- The left hand of a life-like robot figure; it should seem to hold the side edge of a screen, without carrying it.
- Datum: on the forearm's axis, 0.5 mm beyond its end face, which leaves a seam there; z on along the forearm, x outward, y up.
- Forearm: 43 mm across at the wrist, with a socket 32 mm wide and 102 mm deep. One 3.5 mm tapping screw comes from below at z −12.
- Screen: its side face lies at x −32 and is about 22 mm thick. At the hand's level it spans z 76 to 100, and its top leans 25° towards the wrist. The hand must not touch it.
- Visitors see it from close by and take hold of it.
- Painted white; 200 a year.

Seen at arm's length, the hand needs smooth skin and free curves. A two-part mould that opens sideways would free the fingers, but not the pocket between thumb and palm, nor a core in the closed hollow, so it is printed in tough resin and painted.

Palm and thumb are lofted through rounded sections. Four fingers, 15 mm thick, curl inward through a quarter turn of 28 mm radius. Their tips end at about x −29.7, some 2 mm from the screen: close enough to look like a grip, with room for the arm's tolerance.

The palm is hollow with a 3.5 mm wall, which saves resin and weight at the end of the arm. The fingers stay solid, since visitors will pull on them. Two 8 mm holes run from the hollow out through the wrist spigot. Uncured resin drains there, and the joint hides them.

The spigot is 31.6 mm across, an easy fit in the socket. The screw cuts its thread in a 2.8 mm hole and stops the hand from turning.

CAD program (FreeCAD, mm):

```python
"""Left hand. About the wrist, z along the forearm; the fingers curl in to the screen's edge."""

import math

import FreeCAD as App
import Part
from FreeCAD import Vector

SIDES = (1, -1)  # both ways along an axis
AHEAD = Vector(0, -1, 0)  # down, in the hand's axes
BEHIND = Vector(0, 1, 0)  # up, in the hand's axes
PILOT = {2.2: 1.7, 2.9: 2.3, 3.5: 2.8}  # for tapping screws in plastics
WRIST_R = 21.5
WRIST_SPIGOT = (32, 24)
WRIST_SCREW = 12
PALM_ROWS = [  # along the forearm: inner and outer side, lower and upper edge, fullness
    (0, -21, 21, -21, 21, 2),
    (14, -19, 19, -21, 21, 2),
    (35, -15, 19, -27, 27, 2.3),
    (58, -10, 18, -34, 32, 2.8),
    (72, -6, 16, -34, 32, 3),
    (80, -2, 11, -30, 28, 3),
]
THUMB_ROWS = [(16, -9, 9, 0, 16, 2), (30, -16, 9, 9, 36, 2), (48, -21, 1, 26, 47, 2), (66, -29, -11, 34, 51, 2), (73, -29, -16, 37, 50, 2), (76, -26, -21, 41, 46, 2)]
HAND_WALL = 3.5
FINGERS, FINGER_R, CURL_R, CURL_X = ((23, 64), (7, 69), (-9, 71), (-25, 68)), 7.5, 28, -22


def sampled(rows, count):
    """Rows at even steps, on curves that pass through the given ones and never overshoot them."""
    steps = [math.hypot(b[0] - a[0], max(abs(v - u) for u, v in zip(a[1:5], b[1:5]))) for a, b in zip(rows, rows[1:])]
    rates = [[(v - u) / h for u, v in zip(a, b)] for a, b, h in zip(rows, rows[1:], steps)]
    slopes = [rates[0], *([2 * p * q / (p + q) if p * q > 0 else 0 for p, q in zip(a, b)] for a, b in zip(rates, rates[1:])), rates[-1]]
    out = []
    for i in range(count):
        s, k = i * sum(steps) / (count - 1), 0
        while k < len(steps) - 1 and s > steps[k]:
            s, k = s - steps[k], k + 1
        t, h = s / steps[k], steps[k]
        out.append([(1 + 2 * t) * (1 - t) ** 2 * a + t * (1 - t) ** 2 * h * p + t * t * (3 - 2 * t) * b + t * t * (t - 1) * h * q for a, b, p, q in zip(rows[k], rows[k + 1], slopes[k], slopes[k + 1])])
    return out


def spline(points, ways):
    """Cubic through the points at parameters 0, 1, 2 and on, with the given derivatives at its ends."""
    last = len(points) - 1
    sweep = [(points[0] + ways[0] * (1 / 3), 0)]
    for i in range(1, last):
        before = 1 / 4 if i == 1 else 1 / 6
        after = 1 / 4 if i == last - 1 else 1 / 6
        pole, share = sweep[-1]
        pivot = 1 - before - after - before * share
        sweep.append(((points[i] - pole * before) * (1 / pivot), after / pivot))
    poles = [points[-1], points[-1] - ways[1] * (1 / 3)]  # from the far end back
    for pole, share in reversed(sweep):
        poles.append(pole - poles[-1] * share)
    poles.append(points[0])
    curve = Part.BSplineCurve()
    curve.buildFromPolesMultsKnots(poles[::-1], [4] + [1] * (last - 1) + [4], [float(k) for k in range(last + 1)], False, 3)
    return curve.toShape()


def half_outline(z, x0, x1, mid, depth, power):
    """Half of a rounded section from x1 to x0, reaching depth from mid. Power 2 is an ellipse, 3 is full."""
    x, half = (x0 + x1) / 2, (x1 - x0) / 2
    turns = [k * math.pi / 400 for k in range(401)]
    rise = [math.sin(t) ** (2 / power) if 0 < k < 400 else 0 for k, t in enumerate(turns)]
    fine = [Vector(x + half * math.copysign(abs(math.cos(t)) ** (2 / power), math.cos(t)), mid + depth * r, z) for t, r in zip(turns, rise)]
    run = [0]
    for a, b in zip(fine, fine[1:]):
        run.append(run[-1] + (b - a).Length)
    points = [fine[0]]
    for k in range(1, 12):
        s = run[-1] * k / 12
        i = sum(d <= s for d in run) - 1
        points.append(fine[i] + (fine[i + 1] - fine[i]) * ((s - run[i]) / (run[i + 1] - run[i])))
    points.append(fine[-1])
    ways = [Vector(0, way * math.copysign(run[-1] / 12, depth), 0) for way in SIDES]
    return spline(points, ways)


def limb(rows):
    wires = [Part.Wire([half_outline(z, x0, x1, (y0 + y1) / 2, way * (y1 - y0) / 2, power) for way in SIDES]) for z, x0, x1, y0, y1, power in sampled(rows, 16)]
    return Part.makeLoft(wires, True, False, False, 8)


def turned(points):
    outline = [Vector(x, 0, z) for x, z in points]
    face = Part.Face(Part.makePolygon(outline + outline[:1]))
    return face.revolve(Vector(0, 0, 0), Vector(0, 0, 1), 360)


hand = limb(PALM_ROWS).fuse(limb(THUMB_ROWS))
for height, knuckle in FINGERS:
    section = Part.Face(Part.Wire(Part.makeCircle(FINGER_R, Vector(CURL_X + CURL_R, height, knuckle))))
    hand = hand.fuse(section.revolve(Vector(CURL_X, 0, knuckle), AHEAD, 90))
    hand = hand.fuse(Part.makeSphere(FINGER_R + 0.2, Vector(CURL_X, height, knuckle + CURL_R), Vector(1, 0, 0)))
r, long = WRIST_SPIGOT[0] / 2 - 0.2, WRIST_SPIGOT[1]
hand = hand.fuse(turned([(0, 0), (r, 0), (r, 1 - long), (r - 1, -long), (0, -long)])).removeSplitter()
hand = hand.cut(limb([(max(z, HAND_WALL), x0 + HAND_WALL, x1 - HAND_WALL, y0 + HAND_WALL, y1 - HAND_WALL, power) for z, x0, x1, y0, y1, power in PALM_ROWS[:-1]]))
for s in SIDES:  # the resin drains here
    hand = hand.cut(Part.makeCylinder(4, 40, Vector(s * 8, 0, HAND_WALL + 1), Vector(0, 0, -1)))
hand = hand.cut(Part.makeCylinder(PILOT[3.5] / 2, 20, Vector(0, -WRIST_R, -WRIST_SCREW), BEHIND))

result = hand
Part.show(result)
```
